A servo motor stands on top of an upright ball screw stage, and this plate joins the two and closes the stage's upper end; 20 are needed a year. With y from the stage's middle and z from its mounting face, the screw's axis is at z = 38, and the motor has a 60 mm square flange, a pilot 50 mm across and 3 mm high, and four 4.5 mm holes on a 70 mm circle; a 30 mm coupling reaches 2 mm into the plate from the inside and grips the motor's 14 mm shaft there. The base's end has M6 threads at y = ±63.5, z = 15.5, and 4 mm dowels at ±75, z = 8, and a 1.5 mm cover sheet, top at z = 62 out to y = ±36 and sloping from there to z = 55 at ±67, overlaps the plate by 7.6 mm with a tongue 124 mm wide and has 3.4 mm holes at y = ±31. The motor weighs 1.5 kg and gives 1.9 N m at peak; the stage must seat on its base alone.

Motor and screw must share an axis, so pilot bore and dowel holes belong to one part, milled from 6061-T6. The pilot bore is 50.03 mm across and 4 mm deep, 1 mm deeper than the pilot, so the flange seats on the face. A 36 mm hole leaves 3 mm around the coupling.

The plate is 20 mm thick because two things meet at its top. The cover needs an 8 mm rebate on the inside, and the upper motor screws need M4 threads about 9 mm deep from the outside. With the core holes of those threads, the two take up 18.5 mm. The top edge at 68 mm matches the motor's flange.

The M6 heads are sunk 15 mm, so a short screw does. The lower edge stops 0.5 mm above the mounting face.

The part in FreeCAD (millimetres):

```python
"""Motor plate."""

import math
import FreeCAD as App
import Part
from FreeCAD import Vector

FINE = {12: 0.5, 14: 1.5}
PITCH = {2: 0.4, 2.5: 0.45, 3: 0.5, 4: 0.7, 5: 0.8, 6: 1, 8: 1.25, **FINE}
CLEAR = {2: 2.4, 2.5: 2.9, 3: 3.4, 4: 4.5, 5: 5.5, 6: 6.6}
WIDE_SINK = 13  # counterbore of the M6 screws
DOWEL_SLIP = 4.03
LEAD_IN = 0.5
STAGE_W = 166
HALF = STAGE_W / 2
END_KNEE = 13
END_SHOULDER = (70.5, 55.5)
END_SCREW = (63.5, 15.5)
END_GRIP, END_DOWEL, REBATE = 5, (75, 8), 8
END_RELIEF = 0.5  # the plates end above the seat, so a stage stands on its base alone
COVER_TOP = 62
COVER_FLAT = 36
COVER_HALF = 67
COVER_EDGE = 55
COVER_T = 1.5
COVER_TONGUE = 62
COVER_SCREW = 31
MOTOR_PLATE_T, MOTOR_PLATE_TOP, AXIS_Z = 20, 68, 38
MOTOR_PILOT = (50, 3)
MOTOR_CIRCLE = 70
COUPLING = (30, 35)
UP = Vector(0, 0, 1)
DOWN = Vector(0, 0, -1)
BACK = Vector(0, 1, 0)
SIDES = (1, -1)


def four(x, y):
    return [(a * x, b * y) for a in SIDES for b in SIDES]


def square_on_circle(diameter):
    return four(diameter / 2 * math.sqrt(0.5), diameter / 2 * math.sqrt(0.5))


def level(z, points):
    return [Vector(x, y, z) for x, y in points]


def drill(body, places, diameter, depth, normal=UP):
    """Holes that go in against the outward normal of a face."""
    return body.cut([Part.makeCylinder(diameter / 2, depth, place, -normal) for place in places])


def tap(body, places, size, depth, pitches=3, normal=UP):
    """A blind thread; the core hole runs so many pitches deeper."""
    body = drill(body, places, size, depth, normal)
    return drill(body, places, size - PITCH[size], depth + pitches * PITCH[size], normal)


def counterbore(body, places, size, sink, depth, diameter):
    body = drill(body, places, CLEAR[size], depth)
    return drill(body, places, diameter, sink)


def mouth(body, places, diameter, outer):
    height = (outer - diameter) / 2
    return body.cut([Part.makeCone(diameter / 2, outer / 2, height, place - UP * height, UP) for place in places])


def bore(body, places, diameter, depth):
    body = drill(body, places, diameter, depth)
    return mouth(body, places, diameter, diameter + 2 * LEAD_IN)


def both_sides(half):
    """A closed outline from its right half, which runs upward."""
    return half + [(-x, y) for x, y in reversed(half)]


def prism(points, height, radius):
    corners = level(0, points)
    section = Part.Face(Part.makePolygon(corners + corners[:1]))
    solid = section.extrude(UP * height)
    upright = [e for e in solid.Edges if e.BoundBox.ZLength > height / 2]
    return solid.makeFillet(radius, upright)


def roof(y, below=0):
    """Height of the cover's sloping face at y, or of a face parallel to it."""
    slope = (COVER_TOP - COVER_EDGE) / (COVER_HALF - COVER_FLAT)
    return COVER_TOP - slope * (y - COVER_FLAT) - below * math.hypot(1, slope)


COVER_ANGLE = math.degrees(math.atan2(COVER_TOP - COVER_EDGE, COVER_HALF - COVER_FLAT))
COVER_CREASE = COVER_FLAT - COVER_T * math.tan(math.radians(COVER_ANGLE / 2))  # on the underside


def end_plate(thickness, top):
    """A plate that lies flat: X across the stage (the brief's y), Y out from the mounting face (the brief's z), and the face toward the base at Z = 0."""
    body = prism(both_sides([(HALF, END_RELIEF), (HALF, END_KNEE), END_SHOULDER, (COVER_FLAT + 0.5, top)]), thickness, 2)
    wall = COVER_TONGUE + 3
    seat = both_sides([(COVER_CREASE, COVER_TOP - COVER_T), (wall, roof(wall, COVER_T + 0.2)), (wall, 2 * top)])
    body = body.cut(prism(seat, REBATE, 2.2))  # the cover's tongue lies in this rebate
    body = counterbore(body, level(thickness, [(side * END_SCREW[0], END_SCREW[1]) for side in SIDES]), 6, thickness - END_GRIP, thickness, WIDE_SINK)
    body = drill(body, level(0, [(side * END_DOWEL[0], END_DOWEL[1]) for side in SIDES]), DOWEL_SLIP, 6, DOWN)
    return tap(body, level(REBATE / 2, [(side * COVER_SCREW, COVER_TOP - COVER_T) for side in SIDES]), 3, 8, normal=BACK)


plate = end_plate(MOTOR_PLATE_T, MOTOR_PLATE_TOP)
plate = bore(plate, level(MOTOR_PLATE_T, [(0, AXIS_Z)]), MOTOR_PILOT[0] + 0.03, MOTOR_PILOT[1] + 1)
plate = drill(plate, level(MOTOR_PLATE_T, [(0, AXIS_Z)]), COUPLING[0] + 6, MOTOR_PLATE_T)
plate = tap(plate, level(MOTOR_PLATE_T, [(x, AXIS_Z + y) for x, y in square_on_circle(MOTOR_CIRCLE)]), 4, 9.1, pitches=2)  # the rebate lies behind two of them

result = plate.removeSplitter()
Part.show(result)
```
